Between a slider's upright plate and the steel guide finger that it carries there is a 4 mm gap, and this part fills it.

The datum is the rear of two M4 screws that clamp the three together; the front one is 15 mm forward and 4 mm higher. Around them the finger is flat from 7 mm behind to about 21 mm in front, and from 9 mm below to 10 mm above. The slider's plate covers the same area down to 6 mm below at the rear screw, and its lower edge rises to about 3 mm below at the front. The table is 18 mm below the datum, and boards up to 5 mm thick lie on it close by.

Boards push the finger sideways with 20 N, 43 mm forward of the datum. The same part should serve left and right fingers. Indoor use, some contact with adhesive. 400 a year.

The thickness is given, 4 mm, so the choice is in the outline and the material. The block should support the finger over as much of the shared flat area as possible, because the 20 N push tries to rock it about the screws. I make it about 33 mm long and 22 mm high, following the outline of its neighbours.

Its lowest corner is 11 mm below the datum. That leaves 7 mm to the table and 2 mm over the thickest board.

Two 4.5 mm holes pass the M4 screws with room to set the finger's height. At least 4 mm of material stays round them.

It is printed in PA12, which needs no mould. Both faces are flat and alike, so one part serves both sides. The corners are rounded by 1 to 4 mm.

The part in OpenSCAD (millimetres):

```openscad
// Finger block. y runs forward and z up; the datum, the rear screw, is at y = 86, z = 33.

$fn = 96;

BLOCK_T = 4;
FINGER_SCREWS = [[101, 37], [86, 33]];

// y, z and the radius that rounds that corner
corners = [[84, 22, 1], [112, 28, 1], [108, 44, 4], [79, 44, 1], [79, 27, 2]];

function point(i) = let (c = corners[i % len(corners)]) [c[0], c[1]];
function unit(v) = v / norm(v);

// centre of the arc that is tangent to both sides of corner i
function arc_centre(i) =
    let (
        p = point(i),
        u = unit(point(i + len(corners) - 1) - p),
        v = unit(point(i + 1) - p)
    )
    p + corners[i][2] * (u + v) / abs(cross(u, v));

module block() {
    hull()
        for (i = [0 : len(corners) - 1])
            translate(arc_centre(i))
                circle(r = corners[i][2]);
}

module screws() {
    for (p = FINGER_SCREWS)
        translate(p)
            circle(d = 4.5);
}

rotate([90, 0, 90])
    linear_extrude(height = BLOCK_T, center = true)
        difference() {
            block();
            screws();
        }
```
